This hub turns a cord arm's swing into a downward push on a ramp, inside a door operator. Heights are from the arm's top face, on a vertical axis. The arm is 3 mm thick with a 25 mm hole, and this part is joined to it from below. Above, a fixed brake has a 25 mm bore from 6 mm up, and a spinning part begins in it at 21 mm. The ramp's tube, 20 mm outside, slides 9.7 mm up and down through the middle, and the ramp's plate comes within 17.3 mm below. Two 624 ball bearings (4 x 13 x 5 mm) serve as rollers, each spaced off this part by a shim ring (4 x 7 x 1 mm), their common axis 10 mm down, on tracks 18.5 to 22.5 mm from the centre; together they push up with 290 N. The cord pulls sideways 28 mm down, at up to 250 N. Swing is 45 degrees either way, greased; 2,000 a year.

The cord pulls below the only fixed bore, so it tries to tip the hub. I make the upper sleeve long: it reaches 19 mm up, which puts 13 mm of it in the brake's bore and stays 2 mm below the spinning part. Its chamfer leaves 12.2 mm to bear, so at 250 N the top edge carries at most 250 x 34/12.2 = 700 N. The sleeve is 24.9 mm across, 0.1 less than the bore, and its own bore of 20.2 mm guides the ramp's tube.

Below the arm a 35 mm collar runs from 3 to 15 mm down. Its shoulder passes the rollers' thrust straight into the arm, so the weld does not carry it. Two flats, 34 mm apart, give the rollers square seats. A 4 mm cross hole is tapped for their screws, with 6.9 mm of wall for thread on each side.

It is turned from S235 bar, which welds easily; the flats are milled and the hole drilled in a jig.

The part in CadQuery (millimetres):

```python
"""Release hub."""

import cadquery as cq

CHAMFER = 0.8
ARM_T = 3
HUB_D, HUB_BORE, HUB_UP, HUB_DOWN, HUB_COLLAR, HUB_FLAT = 24.9, 20.2, 19, 15, 35, 17  # turns in the brake's bore; from the arm's top
CAM_DROP = 10

collar = (
    cq.Workplane("XY", origin=(0, 0, -HUB_DOWN))
    .circle(HUB_COLLAR / 2)
    .extrude(HUB_DOWN - ARM_T)
    .edges("%CIRCLE")
    .chamfer(CHAMFER)
)
barrel = (
    cq.Workplane("XY", origin=(0, 0, -ARM_T))
    .circle(HUB_D / 2)
    .extrude(HUB_UP + ARM_T)
    .faces(">Z")
    .edges()
    .chamfer(CHAMFER)
)
bore = cq.Workplane("XY", origin=(0, 0, -HUB_DOWN)).circle(HUB_BORE / 2).extrude(HUB_DOWN + HUB_UP)
cam_hole = cq.Workplane("YZ", origin=(-HUB_FLAT, 0, -CAM_DROP)).circle(4 / 2).extrude(2 * HUB_FLAT)

hub = (
    collar.union(barrel)
    .cut(bore)
    .intersect(cq.Workplane("XY").box(2 * HUB_FLAT, 2 * HUB_COLLAR, 2 * HUB_UP))
    .cut(cam_hole)
)

result = hub
```
